- Presses a toothed belt down onto the toothed floor of a steel clamp.
- Datum: the clamp's inner end, x = 0, on the centreline. The belt pulls towards +x.
- The clamp's window is 51 mm wide and 32 mm long, with 3.16 mm of height left above the belt. The plate goes in from x = 0.
- The clamp's side walls are 3.5 mm thick beside the window.
- Two M8 grub screws bear on it at x = 16 mm, y = ±17 mm, with up to about 3.9 kN each.
- The belt is 50 mm wide, and its back must not be cut.
- In front of the clamp, at x below 0, 10.4 mm by 60 mm wide is free. Of this, 7 mm must stay free for retensioning.
- Yearly need: 2,000.

Two screw ends have to become an even pressure on rubber, without denting the plate. Hardened spring steel does that at 2.66 mm thick. It leaves 0.5 mm of height, so the plate slides in over the belt before the screws go down.

The plate is flat, so it is cut by laser from hardened strip. It is then tumbled, because a burr would cut the belt's back, and coated with zinc flake against rust.

It is 50.4 mm wide, just over the belt's width, and covers the full 32 mm of the window. The belt tends to drag it along towards +x. Two ears at the inner end, 57 mm across and 3 mm long, stop against the clamp's side walls. They leave 7.4 mm free in front of them for retensioning. The outer corners are rounded to 1.5 mm.

The part in FreeCAD (millimetres):

```python
"""Clamp plate."""

import FreeCAD as App
import Part
from FreeCAD import Vector

BELT_PITCH = 5
PLATE_T = 2.66
CLAMP_TEETH = 6
CLAMP_END = 1  # beyond the first and last tooth pitch
CLAMP_L = CLAMP_TEETH * BELT_PITCH + 2 * CLAMP_END
PLATE_W, EAR_W, EAR_L = 50.4, 57, 3  # the plate's ears stop against the clamp

plate = Part.makeBox(CLAMP_L, PLATE_W, PLATE_T, Vector(0, -PLATE_W / 2, 0))
ears = Part.makeBox(EAR_L, EAR_W, PLATE_T, Vector(-EAR_L, -EAR_W / 2, 0))
plate = plate.fuse(ears).removeSplitter()

corners = [
    e for e in plate.Edges
    if abs(e.CenterOfMass.z - PLATE_T / 2) < 0.01 and abs(e.CenterOfMass.x) > 1
]
plate = plate.makeFillet(1.5, corners)

result = plate
Part.show(result)
```
